At the stern of a small underwater vehicle, this cross member ties two side plates 380 mm apart and takes the pull of the tether, 400 N aft and upward at 45 degrees on a pin 61 mm above the deck; 20 are needed a year, for fresh and salt water. Measured from the deck's top and the vehicle's middle, one M6 screw enters each end at 19 mm height, a tether bracket lies against the aft face, and steps forward over the bar at 50 mm height, with M6 threads at x ±31 and 14 mm height, and two M5 screws come up through the deck at x ±58. The end screws and the deck's screws lie 6 mm ahead of the aft face. A foam block begins 12.5 mm ahead of the aft face, and the tether's eye, when hauled aft, comes down to 51 mm above the deck.

The aft part of the pull, 280 N, bends the bar between the side plates. Flat bar of 6061, 50 by 12 mm, fits under the bracket's step and the eye, and behind the foam. At the bracket's screws the moment is 140 N × 159 mm = 22 N m, and the section left beside the countersink sees about 25 MPa. The pull also twists the bar against its foot screws, which can triple that, still far below yield.

The bar is sawn to 380 mm and needs only drilling and tapping in a jig. Each M6 screw runs into a clearance hole 25 mm deep and meets a cross nut 15 mm from the end. The nut is 12 mm long and lies flush in the bar's thickness, bonded in a 10.1 mm hole.

The bracket's screws enter from ahead and are countersunk, because only 0.5 mm remains before the foam. The deck's M5 screws get 12 mm of thread in the lower edge. Anodising protects it in salt water, except where the stainless screws wear it through in threads and countersinks, so they go in with an insulating marine paste.

CAD program (FreeCAD, mm):

```python
"""Stern bar. Lies on its aft face: x points to port from the vehicle's middle, y is the height over the deck's top, and z points ahead."""

import FreeCAD as App
import Part
from FreeCAD import Vector

SIDES = (-1, 1)  # starboard, port
PITCH = {2: 0.4, 2.5: 0.45, 3: 0.5, 4: 0.7, 5: 0.8, 6: 1, 8: 1.25, 10: 1.5}  # ISO 261, coarse
CORE = {2: 1.6, 2.5: 2.05, 3: 2.5, 4: 3.3, 5: 4.2, 6: 5, 8: 6.8, 10: 8.5}  # tap drills
CLEAR = {2: 2.4, 2.5: 2.9, 3: 3.4, 4: 4.5, 5: 5.5, 6: 6.6, 8: 9}  # ISO 273, medium
SINK = 2.24  # head of an ISO 10642 screw, in diameters
GLUE_PLAY = 0.1
INNER = 190  # half the width between the plates
BARREL_X, BARREL_D, BARREL_L = 175, 10, 12  # M6 barrel nuts
BARREL_BOND = BARREL_D + GLUE_PLAY  # bonded into aluminium
EDGE_HOLE_END = 165  # the screw holes run in to this x
DECK_Z, DECK_T = 222, 12
DECK_TOP = DECK_Z + DECK_T
STERN_BAR_H, STERN_SCREW_Z = 50, 253
LEG_IN = 24
LEG_OUT = 38
LEG_X, LEG_SCREW_Z = (LEG_IN + LEG_OUT) / 2, 248
SHELF_SCREW_X = 58

DOWN = Vector(0, 0, -1)


def drilled(d, depth, origin, direction):
    return Part.makeCylinder(d / 2, depth, origin, direction)


def tapped(d, depth, origin, direction):
    """A blind thread, drilled three pitches deeper."""
    return [
        drilled(d, depth, origin, direction),
        drilled(CORE[d], depth + 3 * PITCH[d], origin, direction),
    ]


def countersunk(d, depth, origin, direction):
    head = SINK * d / 2
    return [
        drilled(CLEAR[d], depth, origin, direction),
        Part.makeCone(head, 0, head, origin, direction),  # 90 degrees
    ]


def barrel_seats(places, thickness, d):
    """Each nut is pushed in, turned by its slot to face its screw, to the floor of its seat, or flush with a panel as thick as it is long."""
    return [drilled(d, (thickness + BARREL_L) / 2, Vector(x, y, thickness), DOWN) for x, y in places]


def barrel_joints(places, end, thickness, seat):
    """Holes for M6 screws that enter a panel at x = -end and x = end, and for their barrel nuts."""
    holes = barrel_seats([(side * BARREL_X, y) for side in SIDES for y in places], thickness, seat)
    for side in SIDES:
        for y in places:
            origin = Vector(side * end, y, thickness / 2)
            holes.append(drilled(CLEAR[6], end - EDGE_HOLE_END, origin, Vector(-side, 0, 0)))
    return holes


STERN_BAR_THREAD = 12

bar = Part.makeBox(2 * INNER, STERN_BAR_H, DECK_T, Vector(-INNER, 0, 0))
holes = barrel_joints([STERN_SCREW_Z - DECK_TOP], INNER, DECK_T, BARREL_BOND)
for side in SIDES:
    holes += countersunk(6, DECK_T, Vector(side * LEG_X, LEG_SCREW_Z - DECK_TOP, DECK_T), DOWN)
for side in SIDES:
    holes += tapped(5, STERN_BAR_THREAD, Vector(side * SHELF_SCREW_X, 0, DECK_T / 2), Vector(0, 1, 0))
for hole in holes:
    bar = bar.cut(hole)

result = bar
Part.show(result)
```
